Back half of a robot's head, a thin cover without structural duty. Datum is the head's centre: X forward, Z up.

The front half is a shell of 174 mm outer radius that ends 0.15 mm in front of the plane x = 0. On the Y axis each side has an ear ring. Its cup, up to 48.4 mm across, passes through both halves, and its flange, out to 65 mm radius, covers them from outside. Below, a neck collar has a flat shoulder at z = -162.3 and a ring of 53.5 mm outer radius that rises through it into the head. Apart from two bosses, the support inside reaches 161 mm from the centre. Two screws in it, at y = ±122, z = -34, are tightened from behind with the cover on; their heads are 7 mm across. Each sits in one of the bosses, 16 mm across with a 10 mm bore, which reaches out to the cover and is bonded to its inside. These two bonds hold the cover.

People may push it with 75 N. It is wiped with disinfectant every day. Quantity: 300 a year.

Continuing the front half's curve gives a half ball of 174 mm radius. In 3 mm ABS it leaves at least 10 mm round the inner support. The two bosses run back to the shell's inside, which they meet round x = -√(171² - 122² - 34²) = -115 mm.

At 300 a year it is vacuum formed over a plug and painted. The half ball is widest at its open edge, so it comes off the plug without undercuts. The edge stops 0.15 mm short of the middle plane, half of the seam.

A flat cut at z = -162 makes the neck opening. Its inner edge has a radius of √(171² - 162²) = 54.7 mm, which leaves 1.2 mm round the collar's ring. The ring hides the gap over the shoulder.

Each 50 mm ear hole is centred on the seam, so this shell has half of it. The ear's flange covers the hole and the seam round it. Two 10 mm holes at the back let the 7 mm screw heads and the key through.

The part in CadQuery (millimetres):

```python
"""Head rear."""

import cadquery as cq

SIDES = (1, -1)  # left, right
WALL = 3  # vacuum-formed shells
BOND = 0.15  # half of the seam between the head's halves
WELL_D = 10
HEAD_WELL = (122, 1291)  # further out, its mouth would have a feather edge
HEAD_R = 174
HEAD_Z = 1325
HEAD_CUT = 162  # from the centre to the neck opening
EAR_HOLE = 50


def pair(y, z):
    return [(side * y, z) for side in SIDES]


def wells(points, d=WELL_D):
    """Mouths of the sunk screws, along X."""
    return cq.Workplane("YZ").pushPoints(points).circle(d / 2).extrude(-200)


def head_blank():
    half = (
        cq.Workplane("XY")
        .box(200 - BOND, 400, 200 + HEAD_CUT, centered=(False, True, False))
        .translate((-200, 0, -HEAD_CUT))
    )
    return (
        cq.Workplane("XY")
        .sphere(HEAD_R)
        .cut(cq.Workplane("XY").sphere(HEAD_R - WALL))
        .intersect(half)
    )


ear_holes = cq.Workplane("XZ").circle(EAR_HOLE / 2).extrude(200, both=True)

result = (
    head_blank()
    .cut(wells(pair(HEAD_WELL[0], HEAD_WELL[1] - HEAD_Z)))
    .cut(ear_holes)
)
```
